Design the shaft that drives a row of massage fingers through three gears. Distances are in mm from the outer face of the first pinion.

- 0 to 9: pinion, 14 teeth, module 0.8; the teeth are on its first 4 mm, the rest is hub
- 9.1 to 15.1: plain bush, bore 5
- 73.4 to 79.4: plain bush, bore 5
- 79.5 to 88.5: driven gear
- 94 to 103: second pinion, like the first
- 105.3 to 110.3: plain bush, bore 4

All three gears have D bores for a 5 mm shaft, with the flat 2 mm from the axis, and an M3 set screw. The last two gears are already in their places when the shaft is pushed in from the zero end; the first pinion follows. The gear brings in 0.9 N m, 1.25 at peak, and a jam can put all of it on the first pinion. The shaft rocks to and fro in grease, in a damp housing. We build 60 a year.

The worst case is a jam at the first pinion, which overhangs its bush. There 1,250 N mm / 5.6 mm gives 223 N along the pitch line, 238 N with the tooth's pressure angle, about 7 mm from the bush. With the torsion that comes to roughly 190 MPa at the flat, which stainless 303 bright bar stands. At rated load, shared by both pinions, it is about 70.

The shaft is 109.5 mm long and ground to 4.96 mm for the bushes. Two milled flats carry the torque: one over the first 9.1 mm, the other from 79.4 mm on. Both end at a bush, so each bush runs on a full round.

The far end is turned down to 3.96 mm. That fits the small bush, and it enters the D bores of the two waiting gears in any position, so each gear is roughly centred before the flat has to be lined up. Small chamfers lead both ends in.

The model, in build123d:

```python
"""Drive shaft. The flats carry the torque of its three gears, and the thin end passes the D bores of the last two."""

import math
from build123d import *

CUT = Mode.SUBTRACT


def sin(degrees):
    return math.sin(math.radians(degrees))


def tan(degrees):
    return math.tan(math.radians(degrees))


def block(xs, ys, zs, mode=Mode.ADD):
    with Locations((min(xs), min(ys), min(zs))):
        Box(*(max(v) - min(v) for v in (xs, ys, zs)), align=(Align.MIN,) * 3, mode=mode)


def outline(corners):
    """A face through corners (x, y) or (x, y, radius)."""
    edges, count, ends = [], len(corners), []
    for k, corner in enumerate(corners):
        at, radius = Vector(*corner[:2]), corner[2] if len(corner) > 2 else 0
        back, on = ((Vector(*corners[(k + step) % count][:2]) - at).normalized() for step in (-1, 1))
        half = back.get_angle(on) / 2
        leg = radius / tan(half)
        ends.append((at + back * leg, at + (back + on).normalized() * (radius / sin(half) - radius), at + on * leg) if radius else (at, None, at))
    for k, (start, crown, end) in enumerate(ends):
        if crown is not None:
            edges.append(Edge.make_three_point_arc(start, crown, end))
        if (ends[(k + 1) % count][0] - end).length > 1e-6:
            edges.append(Edge.make_line(end, ends[(k + 1) % count][0]))
    face = Face(Wire(edges))
    return face if face.normal_at().Z > 0 else -face


def chamfered(profile):
    """The points of a lathe profile (r, z) or (r, z, chamfer), with the chamfers worked out."""
    points = []
    for k, corner in enumerate(profile):
        at = Vector(*corner[:2])
        ways = [(Vector(*profile[(k + step) % len(profile)][:2]) - at).normalized() * corner[2] for step in (-1, 1)] if len(corner) > 2 else [Vector()]
        points += [(round((at + way).X, 4), round((at + way).Y, 4)) for way in ways]
    return points


def lathe(profile):
    """The solid that a profile gives about z."""
    return Solid.revolve(Plane.XZ * outline(chamfered(profile)), 360, Axis.Z)


def only(part):
    return part.part.solid()


def to_flat(d):
    """From the axis of a D shaft to its flat."""
    return d / 2 - (0.5 if d < 8 else 1)


carrier_x = 47
end_rib_x = (55.5, 60.5)
drive_gear_x = 30.5
drive_bush = (5, 7, 11, 6)
end_bush = (4, 5.5, 9.5, 5, 0.75)
small_hub_length = 9
drive_shaft_d, drive_shaft_xs = drive_bush[0], (-carrier_x - 2, end_rib_x[1])
drive_shaft_length, drive_shaft_neck = drive_shaft_xs[1] - drive_shaft_xs[0], end_rib_x[0] - 0.5 - drive_shaft_xs[0]
drive_shaft_r, drive_journal_r = drive_shaft_d / 2 - 0.02, end_bush[0] / 2 - 0.02
drive_shaft_profile = [(0, 0), (drive_shaft_r, 0, 0.4), (drive_shaft_r, drive_shaft_neck - 0.5), (drive_journal_r, drive_shaft_neck), (drive_journal_r, drive_shaft_length, 0.4), (0, drive_shaft_length)]
drive_shaft_flats = [(0, small_hub_length + 0.1), (drive_shaft_length, drive_gear_x - 0.1 - drive_shaft_xs[0])]

with BuildPart() as shaft:
    add(lathe(drive_shaft_profile))
    for span in drive_shaft_flats:
        block((to_flat(drive_shaft_d), 3), (-3, 3), span, CUT)

result = only(shaft)
```
